A toy robot holds a small plate at its right wrist. It swivels all round, and when the toy folds up it closes an opening in the toy's spine. Origin: the swivel axis at the plate's underside; Z points away from the forearm, Y up the arm.

- Forearm: flat side at Z -0.05, bore 4.2 mm across at the plate's side, tapering to 4.04 mm at the far end. At the far end, Z -7.65, a washer-head screw, 2 x 5 mm with a 5 mm washer, retains the plate but mustn't clamp it.
- A spring tongue in the forearm brakes whatever turns in the bore. It is set for 3.84 mm diameter at the far end.
- Opening to close: Y -11.25 to 10.2 at Z 0 and to 11.5 at the spine's surface, and X from -6.2, the toy's middle, up to 7.55. The spine's surface is at Z 2.35; up to 1.5 mm proud is allowed.
- Handled by children, no sharp corners.
- Needed: 100,000 a year.

Plate and pivot can be one ABS moulding from a plain two-plate mould: the face in the cavity, and the hollow, post and pilot hole on the core.

The post is 4 mm thick at the plate and tapers to 3.84 mm, where the tongue presses. It is 7.75 mm long, 0.1 mm longer than the way to the screw's seat. The washer therefore tightens on the post, and the plate stays free whatever the screw's torque. The 1.6 mm pilot runs on into the plate, so there is no solid lump behind the face to sink.

The plate measures 13 x 19.6 mm and leaves about 0.6 mm at the foot of the opening and 1.2 to 2.5 mm under its sloping top edge. It is 3.3 mm thick and so stands 0.95 mm proud of the spine. A 1.5 mm hollow keeps the wall thin, and crossed ribs round the post bear on the forearm. Corners are rounded by 1.2 mm and the front edge is chamfered.

The model, in CadQuery:

```python
"""Hand plate. About its post: X toward the chest, Y up the arm, Z forward."""

import math
import cadquery as cq

DRAFT = 0.6
WALL = 1.4
LEAD = 0.3  # lead-in of bores and pins
PLAY = 0.2  # end play of a pivot
BAND_RISE = 0.5
PILOT = 1.6
ARM_EDGE = 0.8
CUFF_HALF = 5
SWIVEL_D, SWIVEL_END, SWIVEL_RIBS = 4, -2.6, (6.8, 1)  # post; place of the screw's seat from the forearm's middle; length and thickness of the ribs
PLATE_X, PLATE_Y, PLATE_THICK, PLATE_GAP = (-5.5, 7.5), (-10.6, 9), 3.3, 0.05
PLATE_RIM, PLATE_DISH, PLATE_HOLLOW = 2, 0.6, 1.5
PLATE_ISLAND, PLATE_EYE = (2.6, -0.7), (-1.2, 4)


def drafted(d, length):
    """Diameter of a post so far from its root."""
    return d - 2 * length * math.tan(math.radians(DRAFT))


POST_LENGTH = PLATE_GAP + CUFF_HALF - SWIVEL_END + PLAY / 2

width, height = PLATE_X[1] - PLATE_X[0], PLATE_Y[1] - PLATE_Y[0]
middle = (sum(PLATE_X) / 2, sum(PLATE_Y) / 2, 0)

plate = (
    cq.Workplane("XY", origin=middle)
    .placeSketch(cq.Sketch().rect(width, height).vertices().fillet(1.2))
    .extrude(PLATE_THICK, taper=DRAFT)
    .faces(">Z")
    .edges()
    .chamfer(ARM_EDGE)
)

# dish around the island
x0, x1 = PLATE_X[0] + PLATE_RIM, PLATE_X[1] - PLATE_RIM
y0, y1 = PLATE_Y[0] + PLATE_RIM, PLATE_Y[1] - PLATE_RIM
island_x, island_y = PLATE_ISLAND
dish = (
    cq.Workplane("XY", origin=(0, 0, PLATE_THICK))
    .moveTo(x0, y0)
    .lineTo(x1, y0)
    .lineTo(x1, y1)
    .lineTo(island_x, y1)
    .lineTo(island_x, island_y + 4)
    .tangentArcPoint((island_x - 4, island_y), relative=False)
    .lineTo(x0, island_y)
    .close()
    .extrude(-PLATE_DISH, taper=25)
)
eye = (
    cq.Workplane("XY", origin=(*PLATE_EYE, PLATE_THICK))
    .slot2D(5, 4.2)
    .extrude(-BAND_RISE, taper=25)
)
room = (
    cq.Workplane("XY", origin=middle)
    .rect(width - 2 * WALL, height - 2 * WALL)
    .extrude(PLATE_HOLLOW)
)
plate = plate.cut(dish).cut(eye).cut(room)

# post with thrust ribs; its screw seats on it and leaves the plate free to turn
length, thick = SWIVEL_RIBS
ribs = (
    cq.Workplane("XY")
    .rect(length, thick)
    .extrude(PLATE_HOLLOW)
    .union(cq.Workplane("XY").rect(thick, length).extrude(PLATE_HOLLOW))
)
r, end = drafted(SWIVEL_D, -PLATE_HOLLOW) / 2, drafted(SWIVEL_D, POST_LENGTH) / 2
post = (
    cq.Workplane("XZ")
    .polyline([
        (0, PLATE_HOLLOW),
        (r, PLATE_HOLLOW),
        (end, PLAY - POST_LENGTH),
        (end - PLAY, -POST_LENGTH),
        (0, -POST_LENGTH),
    ])
    .close()
    .revolve(360, (0, 0, 0), (0, 1, 0))
)

# a cored hole with a lead-in at its mouth
depth = POST_LENGTH + PLATE_HOLLOW
slope = math.tan(math.radians(DRAFT))
bore = (
    cq.Workplane("XZ", origin=(0, 0, -POST_LENGTH))
    .polyline([
        (0, 0),
        (PILOT / 2 + LEAD, 0),
        (PILOT / 2 - LEAD * slope, LEAD),
        (PILOT / 2 - depth * slope, depth),
        (0, depth),
    ])
    .close()
    .revolve(360, (0, 0, 0), (0, 1, 0))
)

result = plate.union(ribs).union(post).cut(bore)
```
